A bridge over a test tank stands on welded legs, and its left leg needs two upright plates, one under each girder. Each plate lies in the plane of its girder.

Take the leg's centreline and the top of its foot as datum. The foot reaches 160 mm toward the tank and 210 mm away from it. The head that carries the girder has its underside 837.5 mm up and supports the girder from 500 mm on the tank side to 640 mm on the other. A 15 mm web stands on the centreline at right angles to the plate and also runs the full height, so the two must cross. Each plate carries about 10 kN down and up to 10 kN m in its own plane. Two are needed a year, in a humid hall.

The leg has to be narrow on its foot and broad under the girder, which gives a Y-shaped plate. It is laser-cut from 15 mm S355. It rises 240 mm wide for 431.5 mm, then spreads to 1,000 mm at the head.

The 240 mm waist is the weakest section. Its modulus is 15 × 240² / 6 = 144,000 mm³, so 10 kN m gives about 69 MPa. The web stands on the neutral axis and hardly helps.

To cross the web, the plate has a slot 15.4 mm wide from the top down to half height. The web has the matching slot from below and is lowered over it. Both stay in one piece and locate each other for welding. The slot lies on the neutral axis and costs almost no bending strength once the plate is welded to the web on both sides of it, all the way down. Without those seams the two halves would bend singly, and the modulus at the waist would fall to 2 × 15 × 112.3² / 6 = 63,000 mm³.

The spread ends in a 12 mm upright edge instead of a feather edge, which would burn away under the weld to the head. All edges get a 0.5 mm chamfer for the paint.

CAD program (OpenSCAD, mm):

```openscad
// Light left leg plate, drawn lying flat: x runs across from the leg's centreline, y up from the top of the foot, and z through the thickness.

$fn = 96;

EDGE_BREAK = 0.5;  // ground round the large plates of girders, legs and decks; all other cut edges are deburred by hand, 0.2 to 0.5
PLAY = 0.4;  // of a plate in a slot
FACING = 1;
GROUND = 0.5;
RAIL_45_TOP = 70;
BEAM_HEIGHT = 150;
SOLEPLATE_THICK = 20;
SEAT_HEIGHT = 25 - GROUND;
TRACK_TOP = SOLEPLATE_THICK + BEAM_HEIGHT + SEAT_HEIGHT;
FOOT_THICK = 25;
FOOT_LEVEL = TRACK_TOP + RAIL_45_TOP - FACING;
LEG_LEVEL = FOOT_LEVEL + FOOT_THICK;
LEG_PLATE = 15;
LEG_WAIST = 240;
LEG_HEAD = 1000;
GUSSET_THICK = 12;

// Light girder and leg
top = 1570;
depth = 400;
pad = 25 - GROUND;
head = 20 - GROUND;
belly_knee = 720;

head_level = top - depth - pad - head;
knee = belly_knee - LEG_LEVEL;
height = head_level - LEG_LEVEL;
slot = LEG_PLATE + PLAY;

// Right half of the outline, from the foot up and into the slot
half = [
    [LEG_WAIST / 2, 0],
    [LEG_WAIST / 2, knee],
    [LEG_HEAD / 2, height - GUSSET_THICK],
    [LEG_HEAD / 2, height],
    [slot / 2, height],
    [slot / 2, height / 2]
];
outline = concat(half, [for (i = [len(half) - 1 : -1 : 0]) [-half[i].x, half[i].y]]);

// Unit normal to the left of the line from a to b
function normal(a, b) = [a.y - b.y, b.x - a.x] / norm(b - a);

// Anticlockwise outline moved inwards by d, with sharp corners
function inset(points, d) =
    let (n = len(points))
    [for (i = [0 : n - 1])
        let (
            n1 = normal(points[(i + n - 1) % n], points[i]),
            n2 = normal(points[i], points[(i + 1) % n])
        )
        points[i] + d * (n1 + n2) / (1 + n1 * n2)];

function at_height(points, z) = [for (p = points) [p.x, p.y, z]];

// Plate with the edges of its outline chamfered on its underside and its top
module broken_plate(points, thick, c) {
    n = len(points);
    inner = inset(points, c);
    polyhedron(
        points = concat(
            at_height(inner, 0),
            at_height(points, c),
            at_height(points, thick - c),
            at_height(inner, thick)
        ),
        faces = concat(
            [[for (i = [0 : n - 1]) i]],
            [for (k = [0 : 2], i = [0 : n - 1])
                let (j = (i + 1) % n)
                [k * n + i, (k + 1) * n + i, (k + 1) * n + j, k * n + j]],
            [[for (i = [n - 1 : -1 : 0]) 3 * n + i]]
        ),
        convexity = 4
    );
}

broken_plate(outline, LEG_PLATE, EDGE_BREAK);
```
